On each side of a skate boot a rivet head, 13.5 mm across, needs a cover against grit and knocks that stays on from -10 to 50 °C. The boot, of hard polyurethane, offers a ring groove round the rivet: 1.6 mm deep, 19 mm inside and 23.2 mm outside diameter, with an undercut to 23.9 mm that starts 0.6 mm below the face. The rivet head is tilted 15 degrees to that face and rises up to 0.7 mm above it; 100,000 covers are needed a year, pushed on by hand.

Pushed on by hand and held by an undercut, the cover has to give and spring back, also in the cold. I mould it in hard TPU, 65 Shore D.

It is a shallow dome, 3 mm high, with a 1.3 mm wall. Inside, the crown is 1.7 mm above the boot's face, which clears the tilted rivet head. A skirt 23 mm across reaches 1.6 mm down into the groove.

The skirt carries a barb all round that stands out 0.35 mm. With 0.1 mm of play, it catches 0.25 mm behind the undercut. To go in, the skirt must shrink by 0.25 mm on a radius of 11.85 mm, about 2%, which TPU takes easily. Below the barb the skirt tapers inward and finds the groove by itself; above, the barb is flat and holds. The mould parts at the barb, so neither half has to pull over it.

CAD program (CadQuery, mm):

```python
"""Pivot cap."""

import math

import cadquery as cq

CAP_D = 23
CAP_H = 3
CAP_T, CAP_NECK, CAP_SKIRT, BARB = 1.3, 0.7, 1.6, 0.35  # the cap's skirt snaps into the boot's ring groove


def cap_skirt(play=0):
    """Outer side of the cap's skirt, with its barb."""
    r = CAP_D / 2 + play
    return [(r, play - CAP_NECK), (r + BARB, play - CAP_NECK), (r + BARB, -CAP_NECK - 0.2), (r - 0.1, -CAP_SKIRT)]


def dome_middle(top, end):
    """Middle of the arc that leaves the axis level at height top and runs to end."""
    drop = top - end[1]
    r = (end[0] ** 2 + drop**2) / (2 * drop)
    angle = math.asin(end[0] / r) / 2
    return (r * math.sin(angle), top - r + r * math.cos(angle))


edge, inside = (CAP_D / 2, 1.2), (CAP_D / 2 - CAP_T, 0.3)
result = (
    cq.Workplane("XZ")
    .moveTo(0, CAP_H)
    .threePointArc(dome_middle(CAP_H, edge), edge)
    .polyline([*cap_skirt(), (inside[0] + 0.1, -CAP_SKIRT), inside], includeCurrent=True)
    .threePointArc(dome_middle(CAP_H - CAP_T, inside), (0, CAP_H - CAP_T))
    .close()
    .revolve(360, (0, 0, 0), (0, 1, 0))
)
```
